The steering drive of a web guide is built up on this part and then slid into a housing, where it also carries the earth. With x from the screw line and y from the thrust post's middle position, three blocks 56 mm wide stand at y −87, 14 and 63 on M4 screws at x ±23.5, their feet 6 mm above the housing floor; a 15 mm rail lies 1 mm lower, with M3 holes at y −94, −54, −14 and 26; a switch, at most 9 mm above the floor, needs M3 threads at (39.5, −40) and (47.5, −40), and an earth lug one at (62, −26). The floor has 4.5 mm holes at (−20, −50), (60, −50), (−20, 45) and (22, 45), a runner presses with up to 1.35 kN, the blocks pull against each other with 570 N, and 400 are needed yearly.

Blocks and rail have to share one line, so I cut their seats together: a channel 56.1 mm wide and 2 mm deep, with a 15.1 mm groove 1 mm deeper along its middle. Both come from one milling set-up, and no dowels are needed.

From 8 mm plate this leaves the 6 mm asked under the blocks, enough to countersink their M4 screws from below, and 5 mm of M3 thread under the rail. The top face, 8 mm up, suits the switch.

The outline is a strip 62 mm wide and 175 mm long, with a wing 48 mm long for switch, lug and one floor screw. A full rectangle would only add weight. The blank is laser cut.

The 6061 stays bare, since anodising would insulate the earth lug.

The part in build123d (millimetres):

```python
"""Drive plate.

The screw line lies at x = -30 here, so each x is 30 less than in the brief; y is the same. z = 0 is the underside, on the housing floor.
"""

from build123d import *

CLEAR = {3: 3.4, 4: 4.5, 5: 5.5, 8: 8.4}
COUNTERSINK = {3: 6.8, 4: 9}
LEAD_IN = 0.5
SEAT_DEPTH = 1
SEAT_PLAY = 0.1
POST_X = -30
SLIDE_Y = -34
PLATE_T, PLATE_R, CHANNEL_W, CHANNEL_DEPTH = 8, 3, 56, 2
PLATE_LEFT = -61
PLATE_RIGHT = 1
PLATE_FRONT = -104
PLATE_REAR = 71
WING_RIGHT, WING_FRONT, WING_REAR = 38, -60, -12  # carries the centre switch and the earth lug
PLATE_OUTLINE = [(PLATE_LEFT, PLATE_FRONT), (PLATE_RIGHT, PLATE_FRONT), (PLATE_RIGHT, WING_FRONT), (WING_RIGHT, WING_FRONT),
                 (WING_RIGHT, WING_REAR), (PLATE_RIGHT, WING_REAR), (PLATE_RIGHT, PLATE_REAR), (PLATE_LEFT, PLATE_REAR)]
PLATE_SCREWS = [(-50, -50), (30, -50), (-50, 45), (-8, 45)]
RAIL_W = 15
RAIL_PITCH = 40
RAIL_SCREWS = [(0, (k - 1.5) * RAIL_PITCH) for k in range(4)]
BLOCK_SCREW_X = 23.5
FLOAT_Y = -87
FIXED_Y = 14
MOUNT_Y = 63
CARRIER_W = 36
FLAG_REACH = 25
FLAG_T = 1
SWITCH_X = POST_X + CARRIER_W / 2 + FLAG_REACH + FLAG_T / 2
SWITCH_SCREWS = [(-4, -6), (4, -6)]
EARTH_AT = (32, -26)
DOWN = (Align.CENTER, Align.CENTER, Align.MAX)


def drilled(d, depth):
    Cylinder(d / 2, depth, align=DOWN, mode=Mode.SUBTRACT)


def led_in(d, depth, lead=LEAD_IN):
    drilled(d, depth)
    Cone(d / 2, d / 2 + lead, lead, align=DOWN, mode=Mode.SUBTRACT)


def countersunk(d, depth, head=None):
    led_in(CLEAR[d], depth, ((head or COUNTERSINK[d]) - CLEAR[d]) / 2)


def facing(way, *points):
    """Locations on a face that looks this way."""
    return Locations(*[Plane(point, z_dir=way).location for point in points])


BLOCK_SCREWS = [(POST_X + u * BLOCK_SCREW_X, y) for y in (FIXED_Y, FLOAT_Y, MOUNT_Y) for u in (-1, 1)]
PLATE_M3 = [(POST_X + x, SLIDE_Y + y) for x, y in RAIL_SCREWS] + [(SWITCH_X + x, SLIDE_Y + y) for x, y in SWITCH_SCREWS] + [EARTH_AT]

with BuildPart() as plate:
    with BuildSketch() as outline:
        Polygon(*PLATE_OUTLINE, align=None)
        fillet(outline.vertices(), PLATE_R)
    extrude(amount=PLATE_T)
    with Locations((POST_X, (PLATE_FRONT + PLATE_REAR) / 2, PLATE_T)):  # one stepped channel lines up blocks, motor mount and rail
        for width, depth in ((CHANNEL_W, CHANNEL_DEPTH), (RAIL_W, CHANNEL_DEPTH + SEAT_DEPTH)):
            Box(width + SEAT_PLAY, PLATE_REAR - PLATE_FRONT, depth, align=DOWN, mode=Mode.SUBTRACT)
    for d, points in ((4, PLATE_SCREWS), (3, PLATE_M3)):
        with Locations(*[(x, y, PLATE_T) for x, y in points]):
            drilled(d, PLATE_T)
    with facing((0, 0, -1), *[(x, y, 0) for x, y in BLOCK_SCREWS]):
        countersunk(4, PLATE_T)

result = plate.part
```
